- One of a pair of hangers that carry the foot of a tipping deck's actuator below a weighing frame.
- Datum: rear face and underside of the frame's front tube. The rear tube's front face is 587 back. Both tubes are 30 high, and the keel is welded between them.
- Actuator foot pin: 12 mm, 127 back and 238 down. The actuator is 52 wide and sits between the pair, whose inner faces are 54 apart.
- Push: 4 kN on the pair, at 40° to the horizontal when lowered, 50° when raised.
- The rod's 12 mm pin, with a 16 mm head, goes in sideways at 414 back, 4 up.
- The chassis deck lies 53 down; its slot, 78 wide about the pair's middle, runs from 92 to 397 back. From 449 back, a lid stands 5 above the deck. The keel must touch nothing there.
- 80 a year.

The foot pin hangs 238 below the frame, so the keel works as a small truss cut from one plate. The actuator pushes its foot down and forward at 40 to 50°. I run the main strut back and up from the pin at about 47°, inside that range, so it is mostly in tension. It is about 50 wide and 4 thick: 2 kN on 200 mm² is 10 MPa. A 42 mm upright takes the rest, and the triangle between them is cut out.

At the pin, 2 kN on 12 × 4 mm is 42 MPa, fine for S235. The plate is laser-cut and then welded to the steel tubes.

Where it crosses the slot, the front edge keeps 13 from the slot's end, and the outer face 8 from its side. The lower edge stays at least 23 clear of the deck and 20 clear of its lid, so the frame weighs freely. A 22 mm hole lets the rod's pin and its head through from the side.

CAD program (CadQuery, mm):

```python
"""Keel.

x runs across from the middle of the plate, y back, z up.
The front tube's rear face lies at y = 213, its underside at z = 530.
"""

import cadquery as cq

TUB_TOP = 477
BATTERY_HATCH = (215, 639)
CELL_HEIGHT = 28
CELL_PAD = (28, 10)
MOUNT = (30, 15, 20)
CELL_BOTTOM = TUB_TOP + CELL_PAD[1]
SUB_BOTTOM = CELL_BOTTOM + CELL_HEIGHT + MOUNT[1]
SUB_REAR = 830
SUB_TUBE = 30
SUB_NOSE = BATTERY_HATCH[0] - SUB_TUBE - 2
SUB_TOP = SUB_BOTTOM + SUB_TUBE
KEEL = 4
RAM_PIN = 12
RAM_FOOT = (340, 292)
RAM_EYE = (627, 534)


def outline(corners):
    """A polygon; a third number rounds that corner."""
    points = [c[:2] for c in corners]
    shape = cq.Sketch().polygon(points + points[:1])
    for u, v, *radius in corners:
        if radius:
            shape = shape.reset().vertices(cq.selectors.NearestToPointSelector((u, v, 0))).fillet(radius[0])
    return shape.reset()


def plate(corners):
    return cq.Workplane("YZ").placeSketch(outline(corners)).extrude(KEEL / 2, both=True)


(y, z), front, rear, low = RAM_FOOT, SUB_NOSE + SUB_TUBE, SUB_REAR - SUB_TUBE, RAM_EYE[1] - 32

keel = plate([(front, SUB_TOP), (front, SUB_BOTTOM), (y - 22, low - 6, 15), (y - 22, z - 22, 18), (y + 14, z - 22, 18), (RAM_EYE[0] - 60, low, 30),
              (RAM_EYE[0] + 40, low, 30), (rear, SUB_BOTTOM), (rear, SUB_TOP)])
keel = keel.cut(plate([(y + 20, z + 60, 10), (y + 160, low, 10), (y + 20, low, 10)]))
keel = keel.cut(cq.Workplane("YZ").pushPoints([RAM_FOOT]).circle((RAM_PIN + 0.2) / 2).extrude(KEEL, both=True))
keel = keel.cut(cq.Workplane("YZ").pushPoints([RAM_EYE]).circle(22 / 2).extrude(KEEL, both=True))  # lets the rod's pin in

result = keel
```
